- Drives a robot forearm's roll joint, ±150° at 5° a second, with up to 5.5 N m.
- Datum: the face of a ball bearing's inner ring, 23.8 mm outside, which the wheel must press on.
- Shaft: aluminium, 20 mm in diameter, with a flat 9 mm from its axis. A shim and a circlip close it off 12 mm from the datum.
- Pinion: 18 teeth, module 0.6, 20°, its axis 21.6 mm away, its teeth from 5 to 13 mm.
- An encoder ring 24 × 30 × 1 is bonded on, its read face 4.7 mm from the datum. The fixed reader fills the space from 2 to 4.2 mm, inward to radius 12.5.
- Greased for life, under a cover.
- 200 a year.

A centre distance of 21.6 mm at module 0.6 makes 72 teeth in all, so this wheel has 54 and the ratio is 3:1.

At 5.5 N m the teeth carry 5.5 / 0.0162 = 340 N. On 6.3 mm of face that is 340 / (6.3 × 0.6 × 0.41) = 220 MPa at the root. That asks for 42CrMo4, turned, hobbed and nitrided. The pinion overlaps the face at both ends.

A neck 23.5 mm in diameter runs from the teeth to the bearing. It presses on the inner ring only, passes under the reader with 0.75 mm to spare, and goes through the encoder ring, which is bonded to the gear's side.

Its wall is 1.7 mm, too thin for a keyway, so the bore is a D on the shaft's flat. It has a few hundredths of play, which retaining compound fills.

CAD program (build123d, mm):

```python
"""Roll wheel. The bearing's face, from which the brief measures, lies at z = 2, and the brief's distances run from it toward -z."""

import math
from build123d import *

ROLL_BEARINGS = (2, 42)
SPUR_MODULE = 0.6
WHEEL_TEETH = 54
BACKLASH = 0.04
WRIST_FLAT = 9


def sin(angle):
    return math.sin(math.radians(angle))


def cos(angle):
    return math.cos(math.radians(angle))


def polar(radius, angle, centre=(0, 0)):
    return centre[0] + radius * cos(angle), centre[1] + radius * sin(angle)


def outline(*corners):
    """A sketch through corners (u, v); a third number rounds that corner, or chamfers it if it is negative."""
    anticlockwise = sum(a[0] * b[1] - b[0] * a[1] for a, b in zip(corners, corners[1:] + corners[:1])) > 0
    with BuildSketch() as sketch:
        Polygon(*[corner[:2] for corner in corners[::1 if anticlockwise else -1]], align=None)
        for u, v, *edge in corners:
            if edge:
                vertex = sketch.vertices().sort_by_distance((u, v, 0))[0]
                fillet(vertex, edge[0]) if edge[0] > 0 else chamfer(vertex, -edge[0])
    return sketch.sketch


def between(u0, u1, v0, v1, radius=0):
    return outline(*[(u, v, radius) if radius else (u, v) for u, v in ((u0, v0), (u1, v0), (u1, v1), (u0, v1))])


def turned(*corners):
    """The half section of a round piece, from corners (diameter, z[, edge]), to be revolved about Z."""
    return Plane.XZ * outline(*[(d / 2, *rest) for d, *rest in corners])


SIDES = (-1, 1)


def flatted(d, flat):
    """A round section with one flat, that far from its middle."""
    with BuildSketch() as section:
        Circle(d / 2)
        add(between(flat, d, -d, d), mode=Mode.SUBTRACT)
    return section.sketch


ROLL_WHEEL_BACK, WHEEL_FACE = -3.7, 6.3
ROLL_WHEEL_END = ROLL_WHEEL_BACK - WHEEL_FACE


def tooth_flank(module, teeth, backlash):
    """Points (radius, half angle in degrees) up one flank of a 20 degree involute tooth."""
    pitch = module * teeth / 2
    base, root, tip = pitch * cos(20), pitch - 1.25 * module, pitch + module
    involute = lambda r: math.tan(a := math.acos(min(base / r, 1))) - a
    start = max(base, root)
    radii = [root] * (root < base) + [start + (tip - start) * k / 4 for k in range(5)]
    return [(r, math.degrees((math.pi * module / 2 - backlash) / 2 / pitch + involute(pitch) - involute(r))) for r in radii]


def spur_outline(module, teeth):
    points = tooth_flank(module, teeth, BACKLASH)
    with BuildSketch() as gear:
        with BuildLine():
            for k in range(teeth):
                middle = 360 * k / teeth
                for side in SIDES:
                    Spline(*[polar(r, middle + side * a) for r, a in points[-5:]])
                    if len(points) > 5:
                        Line(*[polar(r, middle + side * a) for r, a in points[:2]])
                CenterArc((0, 0), points[-1][0], middle - points[-1][1], 2 * points[-1][1])
                CenterArc((0, 0), points[0][0], middle + points[0][1], 360 / teeth - 2 * points[0][1])
        make_face()
    return gear.sketch


def roll_wheel_blank():
    tip = SPUR_MODULE * (WHEEL_TEETH + 2)
    with BuildPart() as wheel:
        revolve(turned((17.5, ROLL_WHEEL_END), (tip, ROLL_WHEEL_END), (tip, ROLL_WHEEL_BACK), (23.5, ROLL_WHEEL_BACK), (23.5, ROLL_BEARINGS[0]), (17.5, ROLL_BEARINGS[0])), Axis.Z)
    return wheel.part


def wheel_bore():
    return flatted(20.04, WRIST_FLAT + 0.02)


with BuildPart() as wheel:
    add(roll_wheel_blank())
    extrude(spur_outline(SPUR_MODULE, WHEEL_TEETH), 20, both=True, mode=Mode.INTERSECT)
    extrude(wheel_bore(), 20, both=True, mode=Mode.SUBTRACT)

result = wheel.part
```
